When one of a server's four fans stops, the others would suck air back through it. Three hanging flaps upstream of each fan prevent that, and this part carries them.

Take the fan's axis as x = z = 0, and depth upstream from the front face of the 1 mm fan wall.
- Fan 80 x 80, with a 76 mm bore; next fan 104 mm to the side.
- Screws through the wall: thread-forming, 3 x 8, at x −20, z 44 and x 20, z −44.
- Flaps: 79.2 wide, 1.5 thick, on 1.4 mm pins 84 long, pin axes 24.25 deep at z 36, 9.5 and −17. Each hangs 22.5 below its pin and stands 3.5 above it.
- Fan suction swings them toward the wall. They must stop at 80°, fall shut by themselves, and seal against reverse flow.
- Warm air, flame-rated surroundings; 8,000 frames a year.

The frame is a square duct, moulded in PC-ABS V0 because the ribs, bosses and pin holes then come in one piece. It is 80 mm square inside at its mouth and 76 mm clear between the ribs, so it doesn't narrow the fan's 76 mm bore, with 2 mm walls and 0.5° of draft.

Its depth is 28 mm. A flap open at 80° reaches 22.5 × sin 80° = 22.2 mm toward the wall, which leaves about 2 mm before the wall's face.

Beside each flap, two ribs reach 2 mm into the duct on the upstream side. Reverse flow presses the hanging flap onto them. Their tops are sloped to match the flap's short tail, which lands there at 80° and stops the swing. Shut, the flaps still leave 0.5 mm slits above, between and below them, and 0.4 mm at their sides where no rib backs them: about 180 mm², or 3% of the duct. So they hold back most of the reverse flow, but are no tight seal. For that the flaps must lap: pins at z 36, 10 and −16, each flap hanging 23.5 mm, and its upper and lower edges rebated to half thickness, so that its lower lip shuts from downstream on the next one's tail, 1 mm over it. At 80° a flap then reaches 23.5 × sin 80° = 23.1 mm, still about 1 mm short of the wall. The duct needs a 2 mm sill on its floor, upstream of the lowest flap, and a 2 mm lip under its roof, downstream of the highest one's tail.

The pin holes are 1.7 mm for 1.4 mm pins, loose enough for the flap's own weight to shut it. Two 6 mm bosses outside the duct have 2.4 mm pilot holes 7.6 mm deep, for the 7 mm of screw that passes the wall.

The model, in CadQuery:

```python
"""Flap frame. A duct before a fan's seat. x is to the right seen from upstream, z is up, and y = 0 is the fan wall's rear face, so the brief's depth 0 is y = -1 and depth runs toward -y. Each flap shuts on two ribs, and its tail stops on their tops."""

import math
import cadquery as cq

T = 1
LEFT, RIGHT = -1, 1
FAN_S = 80
HOLDER_WALL = 2
FLAP_DEEP, FLAP_T, FLAP_TAIL, FLAP_DROP, FLAP_PIN, FLAP_SEAT, FLAP_OPEN, FLAP_SCREWS = 28, 1.5, 3.5, 22.5, 1.4, 3, 80, [(-20, 44), (20, -44)]
FLAP_HINGES = [(0, FLAP_SEAT + FLAP_T / 2 - T - FLAP_DEEP, FAN_S / 2 - FLAP_TAIL - 0.5 - k * (FLAP_TAIL + FLAP_DROP + 0.5)) for k in range(3)]


def across(y):
    """The plane at y whose sketch is drawn in x and z; it looks toward the front."""
    return cq.Workplane("XZ", origin=(0, y, 0))


def duct(wall):
    """The fan's square, with a wall around it, widening from the front to the seat."""
    size = FAN_S + 2 * wall
    wide = size + 2 * FLAP_DEEP * math.tan(math.radians(0.5))
    return (
        cq.Workplane("ZX", origin=(0, front, 0))
        .rect(size, size)
        .workplane(offset=FLAP_DEEP)
        .rect(wide, wide)
        .loft(ruled=True)
    )


SIDES = (LEFT, RIGHT)

front, slant = -T - FLAP_DEEP, math.radians(FLAP_OPEN)

frame = across(-T).pushPoints(FLAP_SCREWS).circle(3).extrude(9, taper=0.5)
frame = frame.union(duct(HOLDER_WALL)).cut(duct(0))

ends = (-FLAP_T / 2, -FLAP_T / 2 - FLAP_SEAT)
rib = [(y, -(FLAP_T / 2 + 0.02 + y * math.cos(slant)) / math.sin(slant)) for y in ends] + [(y, -18) for y in ends[::-1]]
for s in SIDES:
    for _, hinge_y, hinge_z in FLAP_HINGES:
        frame = frame.union(
            cq.Workplane("YZ", origin=(s * (FAN_S / 2 - 2), 0, 0))
            .polyline([(hinge_y + y, hinge_z + z) for y, z in rib])
            .close()
            .extrude(s * 3)
        )

pins = (
    cq.Workplane("YZ")
    .pushPoints([hinge[1:] for hinge in FLAP_HINGES])
    .circle((FLAP_PIN + 0.3) / 2)
    .extrude(FAN_S, both=True)
)
screws = across(-T).pushPoints(FLAP_SCREWS).circle(2.4 / 2).extrude(7.6)

result = frame.cut(pins).cut(screws)
```
